Close the belt drive on the right side of a robot's forearm against spatter, dust and washing down. Datum: x from the forearm's rear joint, z from the wrist's axis height, depth from the milled side face.

That face runs from x 44 to 522.5. Its top edge falls from z 98 at the rear to 56 at the tip. Its lower edge lies at −47 at the rear, −14 at x 233, −10.5 from x 273 to 312, −14 again at x 348, and −56 at the tip. Pulleys stand 14 proud: 60 across at (466.5, 0), 18 across at (167, 57). A gasket takes 0.8.

M4 threads, 9.5 deep: (110, −41), (232, −9.5), (366, −13), (503, −43.5), (511.5, 33.5), (372, 62), (232, 79.5), (100, 90.5). The last, the sixth and the fifth also carry clips for light leads. 600 a year.

A shallow lid nearly half a metre long, with a curved outline and solid screw points, suits a casting. A356 is sand cast with 1.3° of draft and painted.

The rim follows the forearm's face, so the gasket is held all round. The lid is 20 deep with a 3.5 wall. Inside, that leaves 0.8 + 20 − 3.5 = 17.3 above the face, 3.3 clear of the pulleys.

Eight pillars, 14 across, stand at the screws. Their heads bear only 8 mm above the joint, so M4 × 16 screws still get 7 mm of thread. The three that carry clips are M4 × 30, each with a spacer 7 across and 12 long that lifts the 2 mm clip out of the pocket: 30 − 2 − 12 − 8 − 0.8 = 7.2 of thread. An 8 mm wide notch opens each head's pocket through the rim. The cutter gets in from the side, and water runs out.

The joint face is cast with 2 mm of stock and milled flat. The outer edge is rounded by 7, and the roof slopes off toward the upper rear corner. There it cuts the rounding away and leaves some 40 mm of sharp edge, which must be broken by 1 before painting.

CAD program (FreeCAD, mm):

```python
"""Right belt cover. x is the brief's x, and y its z; z points outward from the lid's joint face, which the gasket holds 0.8 off the forearm's."""

import math
import FreeCAD as App
import Part
from FreeCAD import Vector

FOREARM = 700.5
ROLL_SEAM = 234  # from the elbow's axis to the seam at the forearm's rear joint
PIVOT = FOREARM - ROLL_SEAM  # from that seam to the wrist centre
UP = Vector(0, 0, 1)
FRONT = Vector(1, 0, 0)
DRAFT = 1.3
CLEAR = {3: 3.4, 4: 4.5, 5: 5.5, 6: 6.6, 8: 9, 10: 11, 12: 13.5}


def turns(corners):
    """Each corner (x, y, radius) of an outline with the ways in and out, and the angle between them."""
    for a, b, c in zip([corners[-1], *corners], corners, [*corners[1:], corners[0]]):
        u = Vector(b[0] - a[0], b[1] - a[1], 0).normalize()
        v = Vector(c[0] - b[0], c[1] - b[1], 0).normalize()
        yield Vector(b[0], b[1], 0), b[2], u, v, math.atan2(u.cross(v).z, u.dot(v))


def grown(corners, by):
    """An anticlockwise outline moved outward."""
    out = []
    for at, radius, u, v, angle in turns(corners):
        moved = at + Vector(u.y + v.y, -u.x - v.x, 0) * (by / (1 + u.dot(v)))
        out.append((moved.x, moved.y, radius and max(radius + (by if angle > 0 else -by), 1.5)))
    return out


def fall(height):
    return height * math.tan(math.radians(DRAFT))


def outline(corners, inset, z):
    """The wire of an anticlockwise outline at height z, moved inward; a sharp inside corner opens into an arc."""
    bends = []
    for at, radius, u, v, angle in turns(corners):
        radius = math.copysign(radius, angle)  # negative: clockwise
        start = at - u * (radius * math.tan(angle / 2))
        centre = start + UP.cross(u) * radius + UP * z
        middle = (u + v).normalize()
        bends.append([centre - UP.cross(way) * (radius - inset) for way in (u, middle, v)])
    edges = []
    for bend, following in zip(bends, [*bends[1:], bends[0]]):
        edges.append(Part.Arc(*bend).toShape())
        edges.append(Part.LineSegment(bend[2], following[0]).toShape())
    return Part.Wire(edges)


def drafted(corners, height, edge):
    """An outline drawn out of the mould from under the joint face, with its far edge rounded."""
    foot = outline(corners, fall(COVER_STOCK), 0)
    top = outline(corners, fall(height + COVER_STOCK), height)
    solid = Part.makeLoft([foot, top], True, True)
    return solid.makeFillet(edge, [e for e in solid.Edges if e.CenterOfMass.z > height - 0.01])


COVER_WALL = 3.5
COVER_BOSS = 14
COVER_SCREW = 4
COVER_NOTCH = 8
COVER_STOCK = 2
COVER_EDGE = 7
COVER_LUG = 8


def above_facet(offset=0):
    """The space outside the facet, or outside its parallel."""
    at, normal = FACET
    space = Part.makeBox(400, 400, 60, Vector(-200, -200, 0))
    space.Placement = App.Placement(at + normal * offset, App.Rotation(UP, normal))
    return space


def cover_screws():
    """A placement on the joint face for each screw, its x pointing out through the rim."""
    rim = outline(PRONG, fall(COVER_STOCK), 0)
    places = []
    for x, y in SCREWS:
        at = Vector(x, y, 0)
        nearest = Part.Vertex(at).distToShape(rim)[1][0][1]
        places.append(App.Placement(at, App.Rotation(FRONT, nearest - at)))
    return places


def cover_boss(place):
    """A round boss with draft."""
    height = BELT_COVER_H + COVER_STOCK
    boss = Part.makeCone(COVER_BOSS / 2 - fall(height), COVER_BOSS / 2, height, Vector(0, 0, -COVER_STOCK))
    boss.Placement = place
    return boss


def cover_notch(place):
    """Room for a screw's head, open through the rim."""
    half = COVER_NOTCH / 2
    a, b = Vector(0, half, COVER_LUG), Vector(0, -half, COVER_LUG)
    c, d = Vector(COVER_BOSS, -half, COVER_LUG), Vector(COVER_BOSS, half, COVER_LUG)
    profile = Part.Wire([
        Part.Arc(a, Vector(-half, 0, COVER_LUG), b).toShape(),
        Part.LineSegment(b, c).toShape(),
        Part.LineSegment(c, d).toShape(),
        Part.LineSegment(d, a).toShape(),
    ])
    notch = Part.Face(profile).extrude(Vector(0, 0, BELT_COVER_H))
    notch.Placement = place
    return notch


PRONG = [(44, -47, 8), (132, -47, 130), (236, -10, 220), (350, -11, 220), (412, -34, 0), (440, -56, 44), (PIVOT + 56, -56, 42), (PIVOT + 56, 56, 40), (400, 65, 500), (170, 94, 900), (56, 98, 12)]
BELT_COVER_H = 20  # 3.3 clear of the pulleys
SCREWS = [(110, -41), (232, -9.5), (366, -13), (503, -43.5), (511.5, 33.5), (372, 62), (232, 79.5), (100, 90.5)]
FACET = (Vector(74, 31, BELT_COVER_H), Vector(-0.2, 0.085, 1).normalize())

screws = cover_screws()

pattern = drafted(PRONG, BELT_COVER_H, COVER_EDGE).cut(above_facet())

room = drafted(grown(PRONG, -COVER_WALL), BELT_COVER_H - COVER_WALL, COVER_EDGE - COVER_WALL)
room = room.cut(above_facet(-COVER_WALL))
room = room.cut([cover_boss(place) for place in screws])

lid = pattern.cut(room)
lid = lid.cut([cover_notch(place) for place in screws])
result = lid.cut([Part.makeCylinder(CLEAR[COVER_SCREW] / 2, COVER_LUG, Vector(x, y, 0)) for x, y in SCREWS])
Part.show(result)
```
